- Seals an 8 mm round cable where it leaves a plastic cover on a motor. The cable's pull is taken elsewhere.
- The cover's mouth, through a 2 mm wall: a round head of 5 mm radius, its centre 5 mm above the cover's open underside, on two legs that spread by 3 degrees down to that underside.
- Below: a flat sponge gasket closes the mouth.
- Inside the wall there are 2.5 mm of free length, 17 mm wide, before a rib, measured at the underside. The wall leans in by 3 degrees and the rib toward it by 1, so 5 mm up the space is 2.15 mm long and 14.4 mm wide, and under the roof, 10.1 mm up, it is 1.8 mm long.
- The cover is lowered over cable and seal together. The seal must not slip out of the mouth if the cable is moved.
- Surroundings: 85 C, traces of machine oil.
- Quantity: 600 a year.

Oil and 85 C point to nitrile rubber, and the shape is simple to compression mould.

The outside copies the mouth, 0.1 mm larger all round, so the cover squeezes it as it comes down; the spreading legs let it enter without rolling the rubber. The bore is 7.6 mm for the 8 mm cable, so the rubber is stretched on and grips. Fitted, about 1 mm of rubber lies between cable and cover. The flat foot rests on the gasket.

Behind the wall a flange 2 mm thick has an ear on each side, 12.4 mm over both. The ears are wider than the mouth, so the seal can't be drawn out. The whole length is 4.3 mm: 2 for the wall, 0.3 for its draft and some play, and 2 for the flange. That ends short of the rib by 0.2 mm at the foot, 0.1 mm at the top of the ears and 0.02 mm at the top of the head; the rib keeps the seal from being pushed in.

The part in build123d (millimetres):

```python
"""Power grommet. Y is up from the cover's open underside; Z runs outward along the cable, from the end next to the rib."""

import math
from build123d import *

COVER_WALL = 2
MOULD_DRAFT = 3
GROMMET_WALL, GROMMET_EAR, GROMMET_FLANGE_T = 1, 1.2, 2  # as fitted
GROMMET_SQUEEZE, GROMMET_GRIP = 0.1, 0.2  # its wall is so much thicker outward and inward
POWER_CABLE_D = 8
CUT = Mode.SUBTRACT


def slope(angle):
    return math.tan(math.radians(angle))


def both_sides(half):
    return [*half, *[(-x, y) for x, y in reversed(half)]]


def arch(radius, high, draft):
    """A round head, its middle so high above y = 0, on two legs that spread by the draft."""
    with BuildSketch() as opening:
        with Locations((0, high)):
            Circle(radius)
        with Locations((0, -high)):
            Rectangle(4 * radius, 2 * high, mode=CUT)
        Polygon(*both_sides([(radius + high * slope(draft), 0), (radius, high)]), align=None)
    return opening.sketch


def cable_mouth(cable_d, more=0.0):
    """The opening for a grommet."""
    r = cable_d / 2 + GROMMET_WALL
    return arch(r + more, r, MOULD_DRAFT)


GROMMET_L = COVER_WALL + 0.3 + GROMMET_FLANGE_T
cable_d = POWER_CABLE_D

r = cable_d / 2 + GROMMET_WALL
with BuildPart() as plug:
    extrude(cable_mouth(cable_d, GROMMET_SQUEEZE), GROMMET_L)
    Box(2 * (r + GROMMET_EAR), r, GROMMET_FLANGE_T, align=(Align.CENTER, Align.MIN, Align.MIN))
    with Locations((0, r)):
        Hole(cable_d / 2 - GROMMET_GRIP)

result = plug.part
```
